When a line goes slack it must not jump off its pulley. Three servos stand side by side, and one part should guard all three pulleys. Origin on the middle shaft at the level of the servos' lugs; x across, y toward the elbow, z up.

Shafts: x = −21, 0 and 21. Each servo has a raised cap up to z = 10.7 and a round boss, 13 mm across, up to z = 12. The horn, 20 mm across, starts at z = 14.5. The pulley is 20.4 mm across, from z = 17 to 24.2, and winds 0.8 mm line.

A plate 3 mm thick has its back face at y = −17. Lines for these pulleys come through it at x = ±10.5 and ±25, z = 19. Lines for other servos pass at x = ±10.5 and ±30, z = 11.5. A 2.9 × 8 mm screw comes through at x = 0, z = 15.

Taut lines push the plate back with about 250 N, which your part must pass to the servos. Ten a year.

A cup round each pulley leaves a gap of 0.4 mm, half the line's thickness, and stands 0.4 mm above the upper rim. A slack loop can't slip through that gap. Between two pulleys there is no wall: cups 21.2 mm across run into each other on 21 mm centres, and the slots clear the thin rest. There the two rims close the way themselves, 0.6 mm apart. Just behind, the gap grows to 2.7 mm over a length of 3 mm before the wall begins, and the line is held in its track at both ends of that.

The same part fills the space from plate to pulleys, so the plate leans on it. Its floor sits on the servos' caps, with 13.3 mm holes round the bosses. Each boss takes 250 / 3 = 83 N on 13 × 1.3 mm, or 4.9 MPa. For that load it is printed solid, in ABS, on its underside.

Slots 8 mm wide, open at the top, lead the lines from the plate to their pulleys. The other servos' lines pass in grooves 3 mm wide and 2 mm high along the underside.

The screw bites 5 mm into the front wall, and its point ends 2 mm short of the horn. The floor is 3.4 mm thick and stays 0.4 mm under the horn.

The model, in CadQuery:

```python
"""Front guard. It also backs the front plate at its eyes, and takes the lines' pull from there straight to the servos' bosses.

The brief's origin, on the middle shaft at the level of the lugs, lies at (0, 39, 55.5) here; the axes point the same ways.
"""

import cadquery as cq

PLAY = 0.3
LEAD_IN = 0.5
PILOT_D = 2.3
SERVO_SHAFT = 10
SERVO_BOSS = (13, 12)
HORN_Z = (12.5, 14.5, 17)
PULLEY_RIM = 10.2
PULLEY_H = 7.2
GUARD_GAP, GUARD_WALL = 0.4, 1.6  # less than a line passes between a guard's cup and its pulley
GUARD_Z = (10.7, 14.1, HORN_Z[2] + PULLEY_H + GUARD_GAP)  # above the servos' seat: underside, floor, and top, which stands past the pulley's upper rim
GUARD_SLOT = (8, 4.5)
GUARD_GROOVE = (3, 2)
GUARD_SCREW = (0, 70.5)
SERVO_PITCH, FRONT_SEAT = 21, 55.5
BED_Y = 22
BED_WALL = 6.7
SERVO_PLAY = 0.3
EYES = {"front outer": (25, 74.5), "front inner": (10.5, 74.5), "rear outer": (30, 67), "rear inner": (10.5, 67)}


def eyes():
    return [(side * x, z) for side in (-1, 1) for x, z in EYES.values()]


under, floor, top = (FRONT_SEAT + z for z in GUARD_Z)
reach = BED_WALL + SERVO_PLAY + SERVO_SHAFT
cup_r = PULLEY_RIM + GUARD_GAP
half = SERVO_PITCH + cup_r + GUARD_WALL
shafts = [(x, BED_Y + reach) for x in (-SERVO_PITCH, 0, SERVO_PITCH)]
from_plate = (True, False, False)

guard = cq.Workplane("XY", origin=(0, BED_Y, under)).box(2 * half, reach, top - under, centered=from_plate)
for x, y in shafts:
    guard = guard.union(cq.Workplane("XY", origin=(x, y, under)).circle(cup_r + GUARD_WALL).extrude(top - under))

# A cup round each pulley keeps a slack line in its track; its floor sits on the servo, round the output's boss.
for x, y in shafts:
    guard = guard.cut(cq.Workplane("XY", origin=(x, y, floor)).circle(cup_r).extrude(top - floor))
    guard = guard.cut(cq.Workplane("XY", origin=(x, y, under)).circle((SERVO_BOSS[0] + PLAY) / 2).extrude(top - under))

slots = (
    cq.Workplane("XY", origin=(0, BED_Y, floor))
    .pushPoints([(x, 0) for x, z in eyes() if z > floor])
    .box(GUARD_SLOT[0], reach + GUARD_SLOT[1], top - floor, centered=from_plate)
)
grooves = (
    cq.Workplane("XY", origin=(0, BED_Y, under))
    .pushPoints([(x, 0) for x, z in eyes() if z < floor])
    .box(GUARD_GROOVE[0], 2 * reach, GUARD_GROOVE[1], centered=from_plate)
)
guard = guard.cut(slots).cut(grooves)

result = (
    guard.copyWorkplane(cq.Workplane("XZ", origin=(0, BED_Y, 0)))
    .pushPoints([GUARD_SCREW])
    .cskHole(PILOT_D, PILOT_D + 2 * LEAD_IN, 90, depth=reach - PULLEY_RIM)
)
```
